- Datum: centre of the face that the rubber foot seats on; x along the leg's outward direction, y across, z up, mm.
- The part carries the foot of a walking robot and joins the lower ends of the shin's two cheeks.
- Foot: flat back, 14 across, with an M2 thread 3 deep at its centre. Its screw goes in from above, and the foot stands 5.5 tall.
- Cheeks: inner faces at y = ±15.9 at z = 17.5, leaning in by 8.3° downward. They end at z = 11 and are 18.5 wide there.
- M2 clearance holes in each cheek at x = ±4.5, z = 17.5; screws come from outside.
- Loads at the foot: 12 N up, 16 N sideways.
- 3,000 a year, dry rooms.

The cheeks are wider apart than the foot, so the part is a cup: a flat sole, a steep facet on each side, and flanges that lie against the cheeks. It is one laser-cut strip of 5052 with four bends.

The sole's flat is 15 mm across, just enough to back the 14 mm foot fully. The facets rise at 67°, and a second bend of 14.7° brings the flanges to the cheeks' lean. The strip is 18 mm wide, close to the width of the cheeks.

The 16 N side load acts 23 mm below the screws. If one flange took it all, 368 N·mm on the 14 × 2.28 mm left beside its two holes would give 30 MPa.

The thickness of 2.28 mm gives the M2 threads in the flanges more than one diameter. They are drilled and tapped in a jig after bending, so they line up with the cheeks. The open top lets a screwdriver reach the foot's screw.

CAD program (CadQuery, mm):

```python
"""Foot bracket. A sole, two facets, and two flanges that lie flat on the insides of the cheeks."""

import math
import cadquery as cq

THICK = 1.9
STOUT = 2.28  # gives an M2 thread more than one diameter
M2_CLEAR = 2.4
CORNER_R = 1.5
FORK = 26.5  # from the shin's middle to the inner face of each cheek, above its crease
CREASE, LEAN = 41.5, 8.3
FOOT_X, SOLE_DROP, SOLE_HALF, SOLE_L, FACET, FOOT_FLANGE = 46, 131.5, 10.5, 18, 67, 11
FOOT_HOLES = [(73, FOOT_X - 4.5), (73, FOOT_X + 4.5)]


def sin(angle):
    return math.sin(math.radians(angle))


def cos(angle):
    return math.cos(math.radians(angle))


def inside(point, heading, turn=0):
    """The point on the sheet's inner face across from a point of its outer face, where the sheet turns."""
    middle, reach = heading + turn / 2, STOUT / cos(turn / 2)
    return point[0] - reach * sin(middle), point[1] + reach * cos(middle)


# The inner face of the lower cheek, from the end of its crease; x runs down the cheek
cheek_y = FORK - THICK * (1 - cos(LEAN))
cheek_z = SOLE_DROP - CREASE - THICK * sin(LEAN)
cheek = cq.Plane(
    origin=(FOOT_X, cheek_y, cheek_z),
    xDir=(0, -sin(LEAN), -cos(LEAN)),
    normal=(0, cos(LEAN), -sin(LEAN)),
)

# The outer face's corners, before they are rounded into bends
second = 90 - LEAN - FACET
length = ((cheek_y - SOLE_HALF) * cos(LEAN) - cheek_z * sin(LEAN)) / cos(FACET + LEAN)
tab = FOOT_FLANGE + 2 * STOUT * math.tan(math.radians(second / 2))
toe = (SOLE_HALF, 0)
knee = (SOLE_HALF + length * cos(FACET), length * sin(FACET))
tip = (knee[0] + tab * sin(LEAN), knee[1] + tab * cos(LEAN))
toe_in, knee_in, tip_in = inside(toe, 0, FACET), inside(knee, FACET, second), inside(tip, 90 - LEAN)

bracket = (
    cq.Workplane("YZ")
    .polyline([(0, 0), toe, knee, tip, tip_in, knee_in, toe_in, (0, STOUT)])
    .close()
    .extrude(SOLE_L / 2, both=True)
)
for (y, z), radius in [(toe, 2 * STOUT), (knee, 2 * STOUT), (toe_in, STOUT), (knee_in, STOUT)]:
    bracket = bracket.edges(cq.selectors.NearestToPointSelector((0, y, z))).fillet(radius)
bracket = bracket.faces(">Z").edges("not |X").fillet(2 * CORNER_R)

holes = cq.Workplane(cheek).pushPoints(FOOT_HOLES).circle(1).extrude(-2 * STOUT)  # tapped M2
bracket = bracket.cut(holes).mirror("XZ", union=True)
bracket = bracket.cut(cq.Workplane("XY").circle(M2_CLEAR / 2).extrude(STOUT))

result = bracket
```
